A pump head's cartridge, which presses a tube onto rollers, snaps shut under this part, and the part also ties the head's two walls together. The walls stand 8.5 mm apart and measure 27.5 mm over their outer faces; each has a notch 6.12 mm high and 6 mm deep, open to the right, with a 2 mm pilot hole at mid-height in its floor, 9 mm from the head's middle, for a raised countersunk thread-forming screw 2.5 x 14 with a 5 mm, 90° head. Measured rightward from the notch floor, the cartridge's 8 mm wide latch reaches 1.45 mm underneath with a barb whose top rises 20° toward its tip and pulls up with as much as 45 N (estimate), a shoulder lands on top from 1.7 to 3.5 mm, and a trigger's heel rests underneath from 5.2 to 6 mm; the place is wiped with 70% ethanol, and the yearly need is 3,000.

The notches call for a plain 6 mm square section, which is stock bar. It is sawn to 27.5 mm, so its ends lie flush with the walls. Stainless steel 304 stands the ethanol and keeps a sharp latching edge.

Two 2.8 mm cross holes, 9 mm either side of the middle, line up with the pilot holes. They are countersunk at the right, where the screws go in.

A notch in the underside starts at the left edge and rises at 20°, by 0.7 mm over 1.9 mm. The barb lies flat against this slope, so an upward pull draws it further under instead of letting it slip out. The notch is at least 9 mm long for the 8 mm latch, and it ends before the trigger's heel, which needs the flat underside. It is milled with the bar tilted.

Strength is ample: 45 N in the middle of the 8.5 mm span, with 5.3 mm of depth left, gives (45 x 8.5 / 4) / (6 x 5.3² / 6) = 3.4 MPa.

The model, in CadQuery:

```python
"""Latch bar, centred on the origin: x points right, y up, and the floor of the walls' notches lies at x = -3."""

import cadquery as cq

HEAD_DEPTH = 27.5
BAR = 6
BAR_SCREW_Z = 9
BAR_HOLE = 2.8
BAR_SINK = 5
BAR_SCREWS = [(0, z) for z in (-BAR_SCREW_Z, BAR_SCREW_Z)]
BARB_RAKE = 20
BAR_NOTCH_L, BAR_NOTCH_W = 9, 2

bar = (
    cq.Workplane("XY")
    .box(BAR, BAR, HEAD_DEPTH)
    .copyWorkplane(cq.Workplane("YZ", origin=(BAR / 2, 0, 0)))
    .pushPoints(BAR_SCREWS)
    .cskHole(BAR_HOLE, BAR_SINK, 90)
)

notch = (
    cq.Workplane("XZ", origin=(-BAR / 2, -BAR / 2, 0))
    .transformed(rotate=(0, BARB_RAKE, 0))
    .slot2D(BAR_NOTCH_L + 2 * BAR_NOTCH_W, 2 * BAR_NOTCH_W, 90)
    .extrude(BAR)
)

result = bar.cut(notch)
```
